- Rear half of a carriage that carries a scale up and down a vertical bar 69.85 mm wide.
- Datum: the face toward the bar, on the bar's centre line; z from the lower end of the two spacers it bolts against.
- Spacers: 126 mm high, outer edges at x = ±50.8, M6 screws from behind at x = ±43, z = 14, 63 and 112.
- The bar's back is 2.76 mm in front of the face.
- Two bought rollers run on it, axis across the bar at z = 137: 19 mm diameter, 12.2 wide overall, each on a stud 20 long, plain 8 mm for the 10 mm next to the roller and M8 for the last 10.
- A balancer rope pulls up with 97 N at x = 0, 22.5 mm behind the face; its eye has a 3 mm foot for one M6 screw.
- Rubber stops 20 mm across meet it above and below, on the centre line.
- The overhung load presses the roller pair with 700 N.
- Quantity: 60 a year.

Rollers, rope, stops and six screws all meet in one plate, and the roller studs need depth of thread. That asks for a solid block: 6061-T6 bar, 101.6 x 19.05 mm, sawn to 148 and milled.

Both upper corners are notched 22 mm high, which leaves a tongue 44 mm wide. The two studs screw in from its sides and stop 4 mm apart. Their plain shanks can't enter a thread, so the hole is bored 8 H7 for 11 mm from each side and tapped M8 only between; 9 mm of each stud's thread then hold. The rollers then cover x = 22 to 34.2, just inside the bar's edge at 34.9.

The roller axis lies 6.74 mm behind the front face. The M8 thread keeps 2.7 mm of metal in front and 8.3 behind. At the tongue's root, 700 x 11 = 7.7 N·m gives about 3 MPa, so the thread sets the thickness, not strength.

The rope's eye screws in at z = 118. The plate leaves 3.5 mm between its back and the rope's centre line, enough for the eye's 3 mm foot. The plain top and bottom edges meet the rubber stops.

The part in CadQuery (millimetres):

```python
"""Slider keeper."""

import cadquery as cq

CLEAR = {3: 3.4, 4: 4.5, 5: 5.5, 6: 6.6, 8: 9}  # clearance holes
M8 = (8, 1.25)
GUIDE_T = 12.7
SLIDER_W = 101.6
SLIDER_H = 148
SLIDER_GAP = 2
ROLLER_D = 19
NOTCH_X = 22
NOTCH_H = 22
GIB_T = 17.462
GIB_SCREW_X = 43
GIB_SCREWS_Z = (14, 63, 112)
KEEPER_T = 19.05
KEEPER_Y = GIB_T - SLIDER_GAP
EYE_UP = 118
SIDES = (-1, 1)

GIB_SCREWS = [(side * GIB_SCREW_X, z) for side in SIDES for z in GIB_SCREWS_Z]  # in heights above the lower end of the spacers and the keeper
REAR_AXLE = (GUIDE_T + ROLLER_D / 2 - KEEPER_Y, SLIDER_H - NOTCH_H / 2)


def roller_seats(plate, axle):
    """Notches two corners of a plate for a pair of rollers, whose studs screw into the tongue between them."""
    y, z = axle
    return (
        plate.copyWorkplane(cq.Workplane("XZ"))
        .pushPoints([(side * (NOTCH_X + SLIDER_W) / 2, z) for side in SIDES])
        .rect(SLIDER_W - NOTCH_X, NOTCH_H)
        .cutBlind(-KEEPER_T)
        .copyWorkplane(cq.Workplane("YZ"))
        .pushPoints([(y, z)])
        .circle(M8[0] / 2)
        .cutBlind(NOTCH_X, both=True)
    )


keeper = cq.Workplane("XY").box(SLIDER_W, KEEPER_T, SLIDER_H, centered=(True, False, False))
keeper = roller_seats(keeper, REAR_AXLE)
keeper = (
    keeper.copyWorkplane(cq.Workplane("XZ"))
    .pushPoints(GIB_SCREWS)
    .circle(CLEAR[6] / 2)
    .cutBlind(-KEEPER_T)
    .copyWorkplane(cq.Workplane("XZ"))
    .pushPoints([(0, EYE_UP)])
    .circle(6 / 2)
    .cutBlind(-KEEPER_T)
)

result = keeper
```
